Each stator tooth of a 220 V servo motor needs a former that insulates its coil and brings both wire ends to a circuit board, 240,000 a year. Taking radius from the motor's axis and height from the stack's middle, the tooth is 4 mm wide, 42 mm high and free from radius 16.85 to the yoke at 25.4; the next coil stands 30 degrees on, with 0.13 mm of insulating paper on each coil's side; and the board, 1.2 mm thick, lies at height 26.1, with holes for 1 mm pins at radius 16.6 and 24.7. The former slides on from outside, holds 53 turns of wire 0.513 mm over its enamel, sees soldering heat and then lives in resin at 110 °C.

Soldering heat and 110 °C in service call for PPS with 40% glass, which also fills thin walls. It is moulded round the two pins, so they cannot work loose while the wire is wound on them.

The window is 4.1 x 42.6 mm: 0.05 mm of play at each side, and 0.3 mm at each end for the stack's tolerance. Its corner radii are 0.2 mm, which leaves the tooth's sharp edges 0.23 mm of that. With the 0.4 mm of the other inside corners, they would touch once the stack is 0.09 mm over at each end, and a stack half a sheet too high takes all of that. The walls are 0.8 mm, and 0.72 mm at the window's corners, as every tenth here is taken from the copper. Between the flanges 5.9 mm is left for the coil.

The flanges widen from 8.7 to 12.3 mm, following the 30 degree sector and leaving room for the paper. They are 51 mm high, so they contain the coil where it turns over the tooth's ends. The pins stand 2.4 mm deep in bosses 2.2 mm square, outside the winding room.

The part in CadQuery (millimetres):

```python
"""Bobbin."""

from math import cos, radians, tan
import cadquery as cq

FORMER_R = 0.4  # in the inside corners but the window's; the outside corners have one wall more
WINDOW_R = 0.2  # clears the tooth's sharp edges when the stack is high
SHEET, SHEETS, TEETH = 0.35, 120, 12  # the count is trimmed to the stack's height
STACK = SHEET * SHEETS
TOOTH_W = 4
BOBBIN_IN, BOBBIN_OUT, BOBBIN_WALL, BOBBIN_PLAY, BOBBIN_END_PLAY = 16.9, 24.4, 0.8, 0.05, 0.3
BOBBIN_END, BOBBIN_TUBE = STACK / 2 + 4.5, TOOTH_W / 2 + BOBBIN_PLAY + BOBBIN_WALL  # half length and half width
COIL_IN, COIL_OUT = BOBBIN_IN + BOBBIN_WALL, BOBBIN_OUT - BOBBIN_WALL
LINER_T = 0.13
LINER_PLAY = 0.03
PIN_D = 1
PIN_DEPTH = 2.4
PIN_BOSS = 2.2
PIN_RADII = (COIL_IN - PIN_BOSS / 2, COIL_OUT + PIN_BOSS / 2)


def half_slot(x, inset=LINER_PLAY + LINER_T):
    """At radius x, from the tooth's middle to a line that lies so far inside the slot's middle: the liner's inner face."""
    return x * tan(radians(180 / TEETH)) - inset / cos(radians(180 / TEETH))


def rounded_block(x, width, height, corner, length):
    """A block with rounded corners that runs outward from radius x."""
    return cq.Workplane("YZ", origin=(x, 0, 0)).rect(width, height).extrude(length).edges("|X").fillet(corner)


def round_tooth(x, half, length, corner=FORMER_R):
    """A block round the tooth from radius x, of that half width; its corner radius grows with it."""
    grown = half - TOOTH_W / 2 - BOBBIN_PLAY
    return rounded_block(x, 2 * half, STACK + 2 * (BOBBIN_END_PLAY + grown), corner + grown, length)


def tube_edges(part, half, *radii):
    """The edges that run round the tooth at those radii, within that half width."""
    end = STACK / 2 + BOBBIN_END_PLAY + half - TOOTH_W / 2
    return part.edges().filter(
        lambda e: any(abs(e.Center().x - x) < 0.01 for x in radii)
        and abs(e.Center().y) < half + 0.01
        and abs(e.Center().z) < end
    )


window = TOOTH_W / 2 + BOBBIN_PLAY
bobbin = round_tooth(BOBBIN_IN, BOBBIN_TUBE, BOBBIN_OUT - BOBBIN_IN)
for x in (BOBBIN_IN, COIL_OUT):
    bobbin = bobbin.union(rounded_block(x, 2 * half_slot(x), 2 * BOBBIN_END, 2, BOBBIN_WALL))
bobbin = tube_edges(bobbin, BOBBIN_TUBE, COIL_IN, COIL_OUT).fillet(FORMER_R)
bobbin = bobbin.cut(round_tooth(BOBBIN_IN, window, BOBBIN_OUT - BOBBIN_IN, WINDOW_R))
bobbin = tube_edges(bobbin, window, BOBBIN_IN, BOBBIN_OUT).fillet(FORMER_R + BOBBIN_WALL)

pins = cq.Workplane("XY", origin=(0, 0, BOBBIN_END)).pushPoints([(r, 0) for r in PIN_RADII])
bobbin = bobbin.union(pins.rect(PIN_BOSS, PIN_BOSS).extrude(-(PIN_DEPTH + BOBBIN_WALL)))
bobbin = bobbin.cut(pins.circle(PIN_D / 2).extrude(-PIN_DEPTH))

result = bobbin
```
